- Turning head that carries the cable jack on top of a tool's swivel.
- Datum: the swivel sleeve's top face, 33.6 mm across, axis upward. The sleeve has a 29 mm seat, 4.2 deep; in it a 3 mm stop pin, 11.9 from the axis, reaches up to 1 mm below the face. A 1 mm O-ring in the seat's wall, in a 30.5 groove from 1.25 to 2.75 below the face, seals on the head. Swing against the sleeve: 93 degrees each way.
- A clamping washer, 27 mm across, presses at 20 mm height with 6.3 kN. Its 13.9 pilot enters the head, with a 1 mm O-ring in a 12.4 groove that begins 0.9 below.
- An 11 mm hub and a 9 mm sleeved spindle hang below the washer.
- Jack shroud: M28 x 1 thread 5 long plus 1.5 relief, 35 mm collar, square to the axis at 14 mm height. It clamps the contact insert on a 24 mm spacer sleeve, which stands on the jack's floor, 21 from the axis.
- Five wires up to 2.8 mm turn from jack to spindle, through an insulating bush 14.9 across and 12 long; an earth lug needs an M3 thread.
- 150 N cable pull, 88 mm from the axis. Oil mist. 300 a year; tooling under 5,000 euros.

Two round bodies that meet at a right angle, hollow inside, would waste much metal from solid. I cast the head in A356 by the lost-wax method, which needs no draft and only a simple wax tool, and then mill the fits.

Below, a 28.94 x 4 spigot enters the sleeve. Its end has a curved groove, 3.3 wide and 3.4 deep, whose ends meet the stop pin after 93 degrees. The spigot squeezes the sleeve's O-ring from 1 to 0.78. The edge of a 0.5 x 45 degree chamfer could cut the ring, so the spigot has a 20 degree lead-in, 0.9 long, with rounded edges. Its tip is 28.3 across, which enters the ring's 28.5 freely, and the full diameter begins 0.3 before the ring's groove. The jack boss is cut flat underneath, 0.4 above the shoulder, so it doesn't rub on the sleeve.

A 19 mm bore passes spindle and wires, and a 15 mm passage joins it to the jack. The crown above is 3.5 thick, with a 14 mm hole that squeezes the O-ring from 1 to 0.8. The hole opens with a 20 degree lead-in, 0.9 long, with rounded edges, so the ring isn't cut on its way in.

The jack's face stands 30.5 from the axis. Its floor has the M3 earth thread.

CAD program (CadQuery, mm):

```python
"""Second head."""

import math
import cadquery as cq

HEAD_TAP = (3, 6)
PITCH = {2.5: 0.45, 3: 0.5, 4: 0.7, 5: 0.8, 6: 1, 8: 1.25}
RANGE_B = 186
S_HEAD_2 = 42
S_JACK = 56
S_TOP = 62
BARREL_D = 32
SWIVEL_D = 29
SWIVEL_L = 4
WAY_D = 19
CAST_R = 0.8
SWIVEL_LEAD_L, SWIVEL_LEAD_ANGLE, SWIVEL_LEAD_R = 0.9, 20, 0.3  # the spigot's lead-in for the sleeve's O-ring, and its rounded edges
SWIVEL_TIP = SWIVEL_D - 0.06 - 2 * SWIVEL_LEAD_L * math.tan(math.radians(SWIVEL_LEAD_ANGLE))
LIMIT_PIN_D = 3
LIMIT_R = 11.9
TRACK_W = 3.3
TRACK_DEPTH = 3.4
TRACK_ANGLE = RANGE_B / 2 - math.degrees((TRACK_W - LIMIT_PIN_D) / 2 / LIMIT_R)
JACK_D, JACK_FACE, JACK_THREAD, JACK_THREAD_L, PASSAGE_D, PASSAGE_AT = 35, 30.5, 28, 9.5, 15, 9.7  # M28 x 1
CROWN_D = 27.4
CROWN_T = 3.5
CROWN_HOLE = 14
RELIEF = 17.5
CROWN_LEAD_L, CROWN_LEAD_ANGLE, CROWN_LEAD_R = 0.9, 20, 0.3  # the crown seal's lead-in and its rounded edges, to ISO 3601-2
CROWN_MOUTH = CROWN_HOLE + 2 * CROWN_LEAD_L * math.tan(math.radians(CROWN_LEAD_ANGLE))
JACK_FLOOR = JACK_FACE - JACK_THREAD_L
HEAD_EARTH_AT = (6.5, 3.5)  # on the jack's floor

JACK_Z = S_JACK - S_HEAD_2
top = S_TOP - S_HEAD_2


def stop_track():
    """The arc that the sleeve's stop pin runs in, over the head's whole swing against the sleeve."""
    end = math.radians(90 - TRACK_ANGLE)
    c, s = math.cos(end), math.sin(end)
    half = TRACK_W / 2
    inner, outer = LIMIT_R - half, LIMIT_R + half
    tip_x, tip_y = LIMIT_R * c + half * s, LIMIT_R * s - half * c
    return (
        cq.Workplane("XY", origin=(0, 0, -SWIVEL_L))
        .moveTo(outer * c, outer * s)
        .threePointArc((0, outer), (-outer * c, outer * s))
        .threePointArc((-tip_x, tip_y), (-inner * c, inner * s))
        .threePointArc((0, inner), (inner * c, inner * s))
        .threePointArc((tip_x, tip_y), (outer * c, outer * s))
        .close()
        .extrude(TRACK_DEPTH)
    )


def bore(d, depth, origin):
    """A round bore toward +y."""
    return cq.Workplane("XZ", origin=origin).circle(d / 2).extrude(-depth)


def tapped(d, depth, origin):
    """A blind tapped hole, with the drilled run-out under the thread."""
    return bore(d, depth, origin).union(bore(d - PITCH[d], depth + 1.6 * PITCH[d], origin))


def second_head_body():
    """Along z from its shoulder, with the jack toward -y."""
    boss = (
        cq.Workplane(cq.Plane(origin=(0, 0, JACK_Z), xDir=(0, 0, 1), normal=(1, 0, 0)))
        .moveTo(14.5, 0)
        .lineTo(0, 0)
        .lineTo(0, JACK_FACE)
        .lineTo(JACK_D / 2, JACK_FACE)
        .lineTo(JACK_D / 2, 20)
        .bezier([(JACK_D / 2, 20), (JACK_D / 2, 10), (16.3, 2), (14.5, 0)])
        .close()
        .revolve(360, (0, 0), (0, 1))
    )
    relief = (
        cq.Workplane("XY")
        .box(JACK_D, JACK_D, 10, centered=(True, False, False))
        .translate((0, -RELIEF, 0.4 - 10))
    )
    spigot_r = (SWIVEL_D - 0.06) / 2
    barrel = (
        cq.Workplane("XZ")
        .moveTo(BARREL_D / 2, 0)
        .lineTo(BARREL_D / 2, 9)
        .tangentArcPoint((CROWN_D / 2 - 0.4, top + 1), relative=False)
        .lineTo(0, top + 1)
        .lineTo(0, -SWIVEL_L)
        .lineTo(SWIVEL_TIP / 2, -SWIVEL_L)
        .lineTo(spigot_r, SWIVEL_LEAD_L - SWIVEL_L)
        .lineTo(spigot_r, 0)
        .close()
        .revolve(360, (0, 0), (0, 1))
    )
    # both ends of the lead-in
    barrel = (
        barrel.edges("%CIRCLE")
        .filter(lambda e: e.Center().z < SWIVEL_LEAD_L - SWIVEL_L + 0.1)
        .fillet(SWIVEL_LEAD_R)
    )
    crown = (
        cq.Workplane("YZ")
        .polyline([(-14.5, top), (20, top), (20, top + 13), (-24, top + 13)])
        .close()
        .extrude(JACK_D, both=True)
        .edges("|X")
        .edges(cq.selectors.NearestToPointSelector((0, -14.5, top)))
        .fillet(CAST_R)
    )
    return boss.cut(relief).union(barrel).cut(crown)


# the way through the head, and the crown's hole with its lead-in
way = (
    cq.Workplane("XZ")
    .polyline([
        (0, -SWIVEL_L),
        (WAY_D / 2, -SWIVEL_L),
        (WAY_D / 2, top - CROWN_T),
        (CROWN_HOLE / 2, top - CROWN_T),
        (CROWN_HOLE / 2, top - CROWN_LEAD_L),
        (CROWN_MOUTH / 2, top),
        (0, top),
    ])
    .close()
    .revolve(360, (0, 0), (0, 1))
)

piece = second_head_body().cut(way)
piece = (
    piece.edges("%CIRCLE")
    .filter(lambda e: e.radius() < CROWN_MOUTH / 2 + 0.1 and e.Center().z > top - CROWN_LEAD_L - 0.1)
    .fillet(CROWN_LEAD_R)
)

result = (
    piece
    .cut(bore(JACK_THREAD, JACK_THREAD_L - 1.6, (0, -JACK_FACE, JACK_Z)))
    .cut(bore(JACK_THREAD - 1, JACK_THREAD_L, (0, -JACK_FACE, JACK_Z)))
    .cut(bore(PASSAGE_D, JACK_FACE - 3, (0, -JACK_FACE, PASSAGE_AT)))
    .cut(tapped(*HEAD_TAP, (HEAD_EARTH_AT[0], -JACK_FLOOR, JACK_Z + HEAD_EARTH_AT[1])))
    .cut(stop_track())
)
```
